The cabinet of a delivery robot stands on this part, and this part stands on the base. One per robot, 200 a year. Origin at the centre, x across, y along.

Below it:
- four posts with M6 threads at (±125, ±80)
- six light posts, M4, at (0, ±218) and (±140, ±204)

Above it:
- two pillars, 24 mm across and 120 mm along, at x ±202. Each has M6 threads at y ±17 and ±35, reached from below, and a cable of 17 mm plug size at y 0. A roof ties the pillars together 707 mm up. They also carry two shelves with 10 kg each, 3 kg on the roof and the cabinet's own weight of about 21 kg: 44 kg in all
- a plastic tray that lies flat on the top and carries 10 kg

Load case: someone leans on the roof's edge with 100 N sideways. Outline available: 434 x 522 mm, ends bowed R500, corners R60. Keep it light, since it sits high.

Leaning on the roof is what sizes this part. 100 N at 0.7 m is 70 N m, shared by two pillars. The roof makes them work as a frame, so about half of each share arrives at the foot: 17.5 N m.

That has to travel through the plate from the pillar to the posts 77 mm further in. The other 35 N m presses one pillar down and lifts the other with 35 / 0.404 = 87 N, which adds 6.7 N m at the posts. The 44 kg on the pillars press each down with another 216 N, which adds 16.6 N m. That makes 40.8 N m. In 6 mm plate, counting only the pillar's 120 mm width, the stress is 40,800 / (120 x 36 / 6) = 57 MPa. 6061-T6 carries that with ease, and the plate stays stiff.

So I laser-cut it from 6 mm sheet and take weight out where the load doesn't go. Ten windows with 12 mm corners open the middle and the ends, and the strips between pillars and posts stay solid.

Screws into the posts are countersunk, because the tray lies flat on top. The pillars are screwed from below through 6.6 mm holes, and a 19 mm hole takes each cable's grommet.

The part in CadQuery (millimetres):

```python
"""Floor plate. z is measured from the ground: the underside is at 369.5, the top at 375.5. The front is -y."""

import math
import cadquery as cq

HALF_W, HALF_L, END_R, CORNER_R = 222, 266, 500, 62
END_CENTRE = HALF_L - END_R
CORNER_X = HALF_W - CORNER_R
CORNER_Y = END_CENTRE + math.sqrt((END_R - CORNER_R) ** 2 - CORNER_X ** 2)
CORNERS = [(1, -1), (-1, -1), (-1, 1), (1, 1)]  # front left, front right, rear right, rear left
PLATE = 6  # thickness of the sheet
CLEAR = {3: 3.4, 4: 4.5, 5: 5.5, 6: 6.6, 8: 9}
SINK = {3: 6.72, 4: 8.96, 5: 11.2, 6: 13.44}  # ISO 10642 heads


def four(x, y):
    return [(sx * x, sy * y) for sx, sy in CORNERS]


CABINET_POSTS = four(125, 80)
CABLE_HOLE = 19
PAN_POSTS = [(0, 218), (0, -218)] + four(140, 204)
FLOOR_ROOM = [(3, 348), (4.7, 381.5), (21, 381.5), (27, 375.5)]
FLOOR_Z = (FLOOR_ROOM[-1][1] - PLATE, FLOOR_ROOM[-1][1])
PILLAR_X = (190, 214)
PILLAR_PORTS = [(sum(PILLAR_X) / 2, y) for y in (-35, -17, 17, 35)]


def level(z):
    return cq.Workplane("XY", origin=(0, 0, z))


def plan(inset, z=0):
    k = (END_R - inset) / (END_R - CORNER_R)
    side, bow = (HALF_W - inset, CORNER_Y), (CORNER_X * k, END_CENTRE + (CORNER_Y - END_CENTRE) * k)
    outline = level(z).moveTo(side[0], -side[1])
    for m in (1, -1):
        outline = (
            outline.lineTo(m * side[0], m * side[1])
            .radiusArc((m * bow[0], m * bow[1]), inset - CORNER_R)
            .radiusArc((-m * bow[0], m * bow[1]), inset - END_R)
            .radiusArc((-m * side[0], m * side[1]), inset - CORNER_R)
        )
    return outline.close()


def both(points):
    return [*points, *[(-x, y) for x, y in points]]


def windows(points, w, h):
    return level(FLOOR_Z[0]).pushPoints(points).rect(w, h).extrude(PLATE).edges("|Z").fillet(12)


PILLAR_CABLE = both([(PILLAR_PORTS[0][0], 0)])

plate = (
    plan(6, FLOOR_Z[0])
    .extrude(PLATE)
    .cut(windows([(-52, 0), (52, 0)], 85, 120))
    .cut(windows(four(45, 175), 72, 100))
    .cut(windows(four(145, 160), 80, 70))
)

plate = (
    plate.faces(">Z")
    .workplane(origin=(0, 0, FLOOR_Z[1]))
    .pushPoints(CABINET_POSTS)
    .cskHole(CLEAR[6], SINK[6], 90)
    .pushPoints(PAN_POSTS)
    .cskHole(CLEAR[4], SINK[4], 90)
    .pushPoints(both(PILLAR_PORTS))
    .hole(CLEAR[6])
    .pushPoints(PILLAR_CABLE)
    .hole(CABLE_HOLE)
)

result = plate
```
